On a boat's chain conveyor, the port end of the drive shaft turns in a bearing block. This part ties that block to the frame. All positions are from the shaft's axis: forward, and up.

- Bearing block: from 56 mm aft to 43 mm forward, 22.6 mm thick, its underside at -46 and its top at +38 mm. It has two M4 threads in its outboard face, at (-37, -26) and (15, -26).
- Frame: a slotted rail runs fore and aft inboard of the part, its slot at -44 mm, with a 1.5 mm sheet between. The slot takes M5 nuts anywhere.
- The shaft, 14 mm thick, continues inboard and is lowered in from above together with its block.
- Chain load on this end: up to 100 N forward.
- Spray, sun, oil.
- 5 a year.

The shaft comes down with its block, so the holder is a pocket open at the top, between two 6 mm cheeks. Its rim lies 12 mm below the shaft's axis. The 14 mm shaft passes over the inner cheek with 5 mm to spare, and no slot is needed.

The pocket is 23 mm wide for the 22.6 mm block and has 0.3 mm at each end. A 1 mm flare guides the block in. Two 4.5 mm holes in the outer cheek take its clamp screws.

Two M5 bolts hold the holder to the rail, 173 mm apart, one on each side of the pocket. The chains' 100 N act 44 mm above them: 4.4 N m, or about 25 N at each bolt. Deep counterbores leave 5.5 mm under the heads, so short screws do.

At five a year I print it in PETG. It stands upright in the printer, so the pocket needs no support.

CAD program (CadQuery, mm):

```python
"""Port tail holder. x runs forward from the shaft's axis, y up from the boat's keel (the axis lies at y = 222), z inboard from the outer face."""

import cadquery as cq

CLEAR = {3: 3.4, 4: 4.5, 5: 5.5}  # clearance holes for M3, M4, M5
MOUTH = 1
DECK_Z = 145
HATCH_T = 3
BEAM_Z = DECK_Z + HATCH_T
BAR = 20
RAIL_Z = BEAM_Z + BAR  # underside of the rails
RAIL_MID, RAIL_TOP = RAIL_Z + BAR / 2, RAIL_Z + BAR
CHEEK = 6
POCKET = 23
PLAY = 0.3
HOLDER_T = 2 * CHEEK + POCKET
BOLT_SEAT = 5.5
BOLT_BORE = 10
HOLDER_BRIM = RAIL_TOP - 1
TAIL_HOLDER = ((-75, 135), (135, 135), (135, HOLDER_BRIM), (115, 210), (-63, 210), (-75, 198))
TAIL_BLOCK = (-56, 43, 176, 260)
TAIL_BOLTS = (-66, 107)
TAIL_CLAMPS = ((-37, 196), (15, 196))


def brick(x0, x1, y0, y1, z0, z1):
    """A block by its faces."""
    return cq.Workplane("XY", origin=(x0, y0, z0)).box(x1 - x0, y1 - y0, z1 - z0, centered=False)


def boss(d, z0, z1, at=((0, 0),)):
    """Cylinders along z, from z0 to z1."""
    return cq.Workplane("XY", origin=(0, 0, z0)).pushPoints(at).circle(d / 2).extrude(z1 - z0)


def flared_mouth(middle, width, height):
    """The lead-in of a square pocket that opens at the top; its width lies along x."""
    return (
        cq.Workplane("XZ", origin=middle)
        .rect(width + 2 * MOUTH, height + 2 * MOUTH)
        .extrude(MOUTH, taper=45)
    )


def holder(corners, block, bolts, floor, roof):
    """Two cheeks about a pocket for the bearing block, counterbored for the rail bolts. The block enters at the top."""
    middle = ((block[0] + block[1]) / 2, max(y for _, y in corners), HOLDER_T / 2)
    bolts = [(x, RAIL_MID) for x in bolts]
    return (
        cq.Workplane("XY")
        .polyline(corners)
        .close()
        .extrude(HOLDER_T)
        .cut(brick(block[0] - PLAY, block[1] + PLAY, floor, roof, CHEEK, CHEEK + POCKET))
        .cut(flared_mouth(middle, block[1] - block[0] + 2 * PLAY, POCKET))
        .cut(boss(CLEAR[5], 0, HOLDER_T, bolts))
        .cut(boss(BOLT_BORE, 0, HOLDER_T - BOLT_SEAT, bolts))
    )


result = holder(TAIL_HOLDER, TAIL_BLOCK, TAIL_BOLTS, TAIL_BLOCK[2], TAIL_BLOCK[3]).cut(
    boss(CLEAR[4], 0, CHEEK, TAIL_CLAMPS)
)
```
